A gauge's range is calibrated by sliding the lower pivot of a link along a slotted lever, then clamping it. This part is that pivot. Heights are from the lever's rear face, where the link lies.

- The lever is 1.5 mm thick. Its slot is 2.8 mm wide and 7.6 mm long overall, with round ends, and the pivot needs 2.8 mm of travel in it.
- The link is 1 mm thick with a 4 mm hole, and must swing freely while the pivot is clamped.
- In front of the lever come a 0.5 mm washer and a plain M2.5 nut, 2 mm high.
- Only the front can be reached, with one small spanner.
- The link pulls with 7 N at most. Vibration must not shift the setting.
- Yearly quantity: 10,000.

Setting from the front with one spanner means the pivot must not turn with its nut. Two flats, 2.6 mm apart, therefore run in the 2.8 mm slot. Along the slot this section is 3.96 mm long, which still allows 2.8 mm of travel.

The round shoulder carries the link. At 3.96 mm across and 1.2 mm long, it leaves 0.04 mm of play in the hole and 0.2 mm of end play. The nut pulls it against the lever with about 0.6 mm of bearing on either side of the slot, so the link stays free. A 5.5 mm head keeps the link on.

The flats are only 1 mm long and end inside the 1.5 mm lever, so the nut clamps the lever and does not bottom on them. A 1.9 mm relief follows up to the washer's front face. The M2.5 thread starts there and stands 1.5 mm out of the nut. A plain nut can shake loose, so once the range is set and the nut is tight, a small drop of wicking thread locker goes on the thread in front of it.

Free-cutting C360 brass suits such a small turned part with milled flats.

The model, in FreeCAD:

```python
"""Span screw. Its shoulder carries the link. Two flats keep it from turning in the lever's slot, so the span is set from the front."""

import FreeCAD as App
import Part
from FreeCAD import Vector

PLAY = 0.04
END_PLAY = 0.2
M2_5 = 2.5
LINK_T = 1
LINK_HOLE = 4
SHOULDER_L = LINK_T + END_PLAY
PIVOT_HEAD_D = 5.5
SPAN_HEAD_H, SPAN_L, SPAN_FLATS, SPAN_FLATS_L, RELIEF_D, RELIEF_L = 2, 5.5, 2.6, 1, 1.9, 1


def steps(z, *sizes):
    """Stacks cylinders (diameter, length) on the axis, upward from z."""
    parts = []
    for d, length in sizes:
        parts.append(Part.makeCylinder(d / 2, length, Vector(0, 0, z)))
        z += length
    return parts[0].multiFuse(parts[1:]).removeSplitter()


screw = steps(-SHOULDER_L - SPAN_HEAD_H, (PIVOT_HEAD_D, SPAN_HEAD_H), (LINK_HOLE - PLAY, SHOULDER_L + SPAN_FLATS_L),
              (RELIEF_D, RELIEF_L), (M2_5, SPAN_L - SPAN_FLATS_L - RELIEF_L))
for y in (-SPAN_FLATS / 2 - LINK_HOLE, SPAN_FLATS / 2):
    screw = screw.cut(Part.makeBox(LINK_HOLE, LINK_HOLE, SPAN_L, Vector(-LINK_HOLE / 2, y, 0)))

result = screw.removeSplitter()
Part.show(result)
```
